The outer wall of a small gearbox carries a drive shaft and the fixed pins around it, for 500 therapy machines a year. From the shaft's axis, with x forward and y up, it holds:
- an 8 × 12 × 8 mm drawn cup needle bearing at (0, 0);
- an 8 mm bush, 3 mm long, for the pinion at (−17.85, 0);
- 4 mm pins at (−10.8, 3.9), facing outward, and (11.6, −0.4), facing inward.

A second bearing plate must be held parallel, 15 mm inboard. Between them turns a gear 27.6 mm across on the shaft. The frame stands 15.2 mm below the axis on a rail, with M2.5 screws at x = −7 and −17, and two more M2.5 screws tie it to the plastic housing, which is 46.8 mm wide inside. The housing's end wall lies 5.4 to 7 mm outboard of the inner face, with a window of 26.5 × 18.5 mm about (−3, 0). A swinging arm passes 7.6 mm outboard of the inner face, and the 14 mm flange of its bush, round the shaft, 7.1 mm. The bearing and the outward pin each see about 0.4 kN.

Gear centres and pin positions depend on each other, so all of them belong in one piece and one set-up. I mill it from 6061, which is stiff enough at these loads and light.

The wall is 4.4 mm thick and fills the housing's section with 0.05 mm of play at its sides, so it also stiffens the plastic. Outside, a pad of 26 × 18 mm adds 2.6 mm. Inside, a 15 mm boss adds 1.2 mm. Together they give the 8 mm needle bearing its full seat and the outward pin a hole 7 mm deep, while 0.6 mm remains to the arm and 0.1 mm to the flange of its bush, so the bearing must not stand out of the pad.

Two posts, 15 mm tall and 4.8 mm wide, carry the second plate. Each has a dowel hole for position and an M2.5 thread for clamping. The nearer one stands 0.6 mm clear of the gear's teeth.

The bearing seat is 0.02 mm under size and so are the pin holes, for press fits. The threads for rail and housing go into the edges, in a jig afterwards.

CAD program (FreeCAD, mm):

```python
"""Frame."""

import math
import FreeCAD as App
import Part
from FreeCAD import Vector

HOUSING_W = 50
HOUSING_H = 34
ROOF_R = 16.5
SILL_R = 8.5
WALL = 1.6
FLOOR_SCREW_X, WALL_SCREW_Z = 11, 13.5  # into the frame, from below and from the rear
MODULE = 0.7
Z_MOTOR, Z_OUTPUT = 13, 38
SHOULDER_X, SHOULDER_Z = 8, 17
LEAD_IN = 0.3
MOTOR_AT = (-(Z_MOTOR + Z_OUTPUT) * MODULE / 2, 0)
CHAMBER = 15
FRAME_T = 4.4
PAD_T = 2.6
FRAME_PLAY = 0.05
SOLE_Z = WALL + 0.25  # frame and plate stand on the rail at this height
PAD_AT, PAD_SIZE = (-3, 0), (26, 18, 7)
SHAFT_BEARING = (8, 12, 8)
CUP_GRIP = 0.02
FRAME_BOSS = (15, 1.2)
BUSH_D, BUSH_L = 8, 3
FRAME_SCREWS, FRAME_DOWELS = [(-11.5, 12.2), (-26.2, -11.2)], [(-17, 11.6), (-21, -11.4)]
POST_W, POST_THREAD, DOWEL_D, DOWEL_L = 4.8, 6.3, 2.5, 8
ANCHOR_R = 11.5
ANCHOR_ANGLE = 160
ANCHOR_D = 4
STOP_R = 11.6
STOP_ANGLE = -2
STOP_D = 4
PIN_GRIP = 0.02  # the seats of the m6 pins are reamed so much under size
RAIL_X = -4
RAIL_SCREW_PITCH = 10
PITCH = {2: 0.4, 2.5: 0.45, 3: 0.5, 4: 0.7}  # ISO metric coarse
UP = Vector(0, 0, 1)
DOWN = Vector(0, 0, -1)


def polar(radius, angle):
    return radius * math.cos(math.radians(angle)), radius * math.sin(math.radians(angle))


def rounded_path(corners, radii):
    """A closed row of straights and arcs along the corners, with one radius for each corner."""
    points = [Vector(*c) for c in corners]
    points = [points[-1], *points, points[0]]
    arcs = []
    for before, corner, after, radius in zip(points, points[1:], points[2:], radii):
        a, b = (before - corner).normalize(), (after - corner).normalize()
        half = a.getAngle(b) / 2
        crest = corner + (a + b).normalize() * (radius / math.sin(half) - radius)
        arcs.append((corner + a * (radius / math.tan(half)), crest, corner + b * (radius / math.tan(half))))
    edges, at = [], arcs[-1][2]
    for arc in arcs:
        edges += [Part.LineSegment(at, arc[0]).toShape(), Part.Arc(*arc).toShape()]
        at = arc[2]
    return Part.Face(Part.Wire(edges))


def slot(start, end, width):
    """A slot with its round ends centred on two points."""
    a, b = Vector(*start), Vector(*end)
    along = (b - a).normalize() * (width / 2)
    side = Vector(-along.y, along.x, 0)
    return Part.Face(Part.Wire([
        Part.LineSegment(a - side, b - side).toShape(),
        Part.Arc(b - side, b + along, b + side).toShape(),
        Part.LineSegment(b + side, a + side).toShape(),
        Part.Arc(a + side, a - along, a - side).toShape(),
    ]))


def bore(mouth, inward, diameter, depth, lead_in=0.0):
    """The cutters of a flat-bottomed hole from its mouth inward."""
    cutters = [Part.makeCylinder(diameter / 2, depth, mouth, inward)]
    if lead_in:
        cutters.append(Part.makeCone(diameter / 2 + lead_in, diameter / 2, lead_in, mouth, inward))
    return cutters


def tapped(mouth, inward, size, depth):
    """A blind thread, with the drilled hole two pitches deeper."""
    return bore(mouth, inward, size, depth) + bore(mouth, inward, size - PITCH[size], depth + 2 * PITCH[size])


RAIL_SCREW_X = [RAIL_X + side * RAIL_SCREW_PITCH / 2 for side in (1, -1)]
EDGE_THREAD = 5.1
SOLE, FRAME_REAR = SOLE_Z - SHOULDER_Z, WALL + FRAME_PLAY - HOUSING_W / 2 - SHOULDER_X
FRAME_THREADS = [*(((x - SHOULDER_X, SOLE, -FRAME_T / 2), (0, -1, 0), EDGE_THREAD) for x in RAIL_SCREW_X),
                 ((FLOOR_SCREW_X - SHOULDER_X, SOLE, -FRAME_T / 2), (0, -1, 0), EDGE_THREAD),
                 ((FRAME_REAR, WALL_SCREW_Z - SHOULDER_Z, -FRAME_T / 2), (-1, 0, 0), EDGE_THREAD)]


def plate_outline(play):
    """The housing's inside, with that play at its walls."""
    half, top = HOUSING_W / 2 - WALL - play, HOUSING_H - WALL - 0.5 - SHOULDER_Z
    corners = [(half - SHOULDER_X, SOLE), (half - SHOULDER_X, top), (-half - SHOULDER_X, top), (-half - SHOULDER_X, SOLE)]
    roof, sill = ROOF_R - WALL - 0.2, SILL_R - 0.5
    return rounded_path(corners, [sill, roof, roof, sill])


def edge_threads(threads):
    cutters = []
    for mouth, outward, depth in threads:
        cutters += tapped(Vector(*mouth), Vector(*outward) * -1, 2.5, depth)
    return cutters


plate = plate_outline(FRAME_PLAY).extrude(DOWN * FRAME_T)

pad_x, pad_y = PAD_AT
pad_l, pad_w, pad_r = PAD_SIZE
pad_corners = [(pad_x + i * pad_l / 2, pad_y + j * pad_w / 2, -FRAME_T) for i, j in ((1, -1), (1, 1), (-1, 1), (-1, -1))]
pad = rounded_path(pad_corners, [pad_r] * 4).extrude(DOWN * PAD_T)

# two posts carry the bearing plate
posts = [slot(dowel, screw, POST_W).extrude(UP * CHAMBER) for screw, dowel in zip(FRAME_SCREWS, FRAME_DOWELS)]
boss = Part.makeCylinder(FRAME_BOSS[0] / 2, FRAME_BOSS[1])
frame = plate.multiFuse([pad, *posts, boss]).removeSplitter()

holes = bore(Vector(0, 0, FRAME_BOSS[1]), DOWN, SHAFT_BEARING[1] - CUP_GRIP, FRAME_BOSS[1] + FRAME_T + PAD_T, LEAD_IN)
holes += bore(Vector(*MOTOR_AT), DOWN, BUSH_D, BUSH_L + 0.3, LEAD_IN)
for x, y in FRAME_DOWELS:
    holes += bore(Vector(x, y, CHAMBER), DOWN, DOWEL_D - PIN_GRIP, DOWEL_L / 2 + 1)
holes += bore(Vector(*polar(STOP_R, STOP_ANGLE)), DOWN, STOP_D - PIN_GRIP, FRAME_T + PAD_T, LEAD_IN)
for x, y in FRAME_SCREWS:
    holes += tapped(Vector(x, y, CHAMBER), DOWN, 2.5, POST_THREAD)
holes += bore(Vector(*polar(ANCHOR_R, ANCHOR_ANGLE), -FRAME_T - PAD_T), UP, ANCHOR_D - PIN_GRIP, FRAME_T + PAD_T, LEAD_IN)
holes += edge_threads(FRAME_THREADS)
for hole in holes:
    frame = frame.cut(hole)

result = frame.removeSplitter()
Part.show(result)
```
